- Leads current from a wire under an M3 screw to a silver contact tip, in a motor contactor.
- Datum: the pole's centreline (x 0), the housing's deck face (y 0, positive to the back) and the product's mid-height (z 0, up).
- Screw axis: z 16.7. Behind it is a well 4.2 mm square and 6.3 deep.
- Tip: 3 mm disc, facing +x, its back at x -2.4, centred at y 6.2, z 11.2.
- Housing slot in front of the tip's place: x -3.4 to -2.4, z 9.22 to 13.18, 2.9 mm deep.
- Second slot: 1.1 mm thick about z 21, 3.96 mm wide about x 0, 6.3 deep.
- Both slots are cut back on the seat's side, 0.8 mm deep, to clear bends of 0.8 mm inside radius. The first also has a passage, to x -1.6, for the tip already brazed on.
- Bay in front of the deck: 7.5 mm wide. Free depth for the tip's support: 12 mm.
- 12 A rated, 20 A continuous, aim 3.5 A/mm² at 12 A.
- Loads: 60 N wire pull upwards, 30 N forwards on the seat's wire end from a stiff wire, 50 N driver push, 1.2 N on the tip.
- 1,200,000 a year.

At 1.2 million a year a progressive die is the obvious tool, so everything comes from one 1 mm brass strip, plated with silver. The contact leg is 4 mm wide: 12 / 4 = 3 A/mm², and 5 A/mm² at 20 A.

The seat is 7.2 mm wide and fills the bay. A collar drawn 1.1 mm into the well gives 2.1 mm of thread, so no nut is needed.

Two legs bend back from the seat, with 0.8 mm inside radii. One stands at the left edge and offers a flat face to the tip; it ends 8.7 mm behind the deck. A 1 mm relief separates its bend from the rest of the seat. The other, at the wire end, is an anchor 6 mm deep behind the deck. The wire's pull bears on the flat part of its face, 60 / (4 x 5) = 3 MPa.

Barbs 0.2 mm proud on each edge, one pair on the contact leg and two on the anchor, hold the press fit. Against a stiff wire's 30 N the anchor's four bear 30 / (4 x 0.2 x 1) = 38 MPa, which the housing's glass-filled nylon takes if it closes behind them; a pull-out test must show that.

The model, in OpenSCAD:

```openscad
// Line contact. Here y counts from the product's front face, so the deck face is at y 14.

$fn = 96;

PLAY = 0.2;
SCREW_Z = 16.7;
DECK = [14, 15.2];
STRIP = 1;
BEND_R = 0.8;
SEAT_Y = DECK[0] - STRIP;
SEAT_W = 7.2;
SEAT_END = 19.5;
LEG_W = 4;
LEG_END = 22.7;
RELIEF_X = -1.4;
TIP_Z = 11.2;
LEG_X = [PLAY - SEAT_W / 2, PLAY - SEAT_W / 2 + STRIP];
LEG_Z = [TIP_Z - LEG_W / 2, TIP_Z + LEG_W / 2];
ANCHOR_Z = 21;
ANCHOR_END = 20;
BITE = 0.2;
BITE_L = 1;
LEG_BARBS = [15.8];
ANCHOR_BARBS = [16.3, 18.3];
THREAD = 3;
COLLAR_H = 1.1;
CORNER_R = 0.5;
eps = 0.01;

// A rectangle between two opposite corners, rounded at the lower left one.
module bend_side(low, high, r) {
    hull() {
        translate([low[0] + r, low[1] + r]) circle(r);
        translate([low[0] + r, low[1]]) square([high[0] - low[0] - r, high[1] - low[1]]);
        translate([low[0], low[1] + r]) square([high[0] - low[0], high[1] - low[1] - r]);
    }
}

// The section of a seat whose leg is bent back about x = 0.
module angle_section(seat_end, leg_end) {
    difference() {
        bend_side([-STRIP / 2, SEAT_Y], [seat_end, leg_end], BEND_R + STRIP);
        bend_side([STRIP / 2, DECK[0]], [seat_end + STRIP, leg_end + STRIP], BEND_R);
    }
}

// Barbs on both edges of a leg, that bite into the walls of its slot.
module barbs(crests) {
    for (y = crests)
        polygon([
            [-LEG_W / 2 - BITE, y], [LEG_W / 2 + BITE, y],
            [LEG_W / 2, y + BITE_L], [-LEG_W / 2, y + BITE_L]
        ]);
}

// The broad side of a leg, with its rounded end and its barbs.
module leg_outline(leg_end, crests) {
    hull() {
        translate([-LEG_W / 2, SEAT_Y - eps]) square([LEG_W, STRIP]);
        for (side = [-1, 1])
            translate([side * (LEG_W / 2 - CORNER_R), leg_end - CORNER_R]) circle(CORNER_R);
    }
    barbs(crests);
}

// A barbed leg about x = 0, with the seat that it is bent from towards +x.
module barbed_leg(seat_end, leg_end, crests) {
    intersection() {
        linear_extrude(LEG_W + 2 * STRIP, center = true)
            angle_section(seat_end, leg_end + STRIP);
        rotate([0, 90, 0])
            linear_extrude(2 * (seat_end + STRIP), center = true)
                leg_outline(leg_end, crests);
    }
}

module seat() {
    translate([0, DECK[0], 0])
        rotate([90, 0, 0])
            linear_extrude(STRIP) {
                offset(r = CORNER_R) offset(delta = -CORNER_R)
                    polygon([
                        [RELIEF_X, LEG_Z[0]], [SEAT_W / 2, LEG_Z[0]],
                        [SEAT_W / 2, SEAT_END], [-SEAT_W / 2, SEAT_END],
                        [-SEAT_W / 2, LEG_Z[1] + STRIP], [RELIEF_X, LEG_Z[1] + STRIP]
                    ]);
                // the corner beside the leg stays square
                translate([RELIEF_X, LEG_Z[0]]) square(STRIP);
            }
}

difference() {
    union() {
        translate([(LEG_X[0] + LEG_X[1]) / 2, 0, TIP_Z])
            barbed_leg(-(LEG_X[0] + LEG_X[1]) / 2, LEG_END, LEG_BARBS);
        seat();
        // The barbed leg that holds the seat down
        translate([0, 0, ANCHOR_Z])
            rotate([0, 90, 0])
                barbed_leg(ANCHOR_Z - SCREW_Z, ANCHOR_END, ANCHOR_BARBS);
        // The extruded collar for the screw
        translate([0, SEAT_Y, SCREW_Z])
            rotate([-90, 0, 0])
                cylinder(d = THREAD + STRIP, h = STRIP + COLLAR_H);
    }
    translate([0, SEAT_Y - eps, SCREW_Z])
        rotate([-90, 0, 0])
            cylinder(d = THREAD, h = STRIP + COLLAR_H + 2 * eps);
}
```
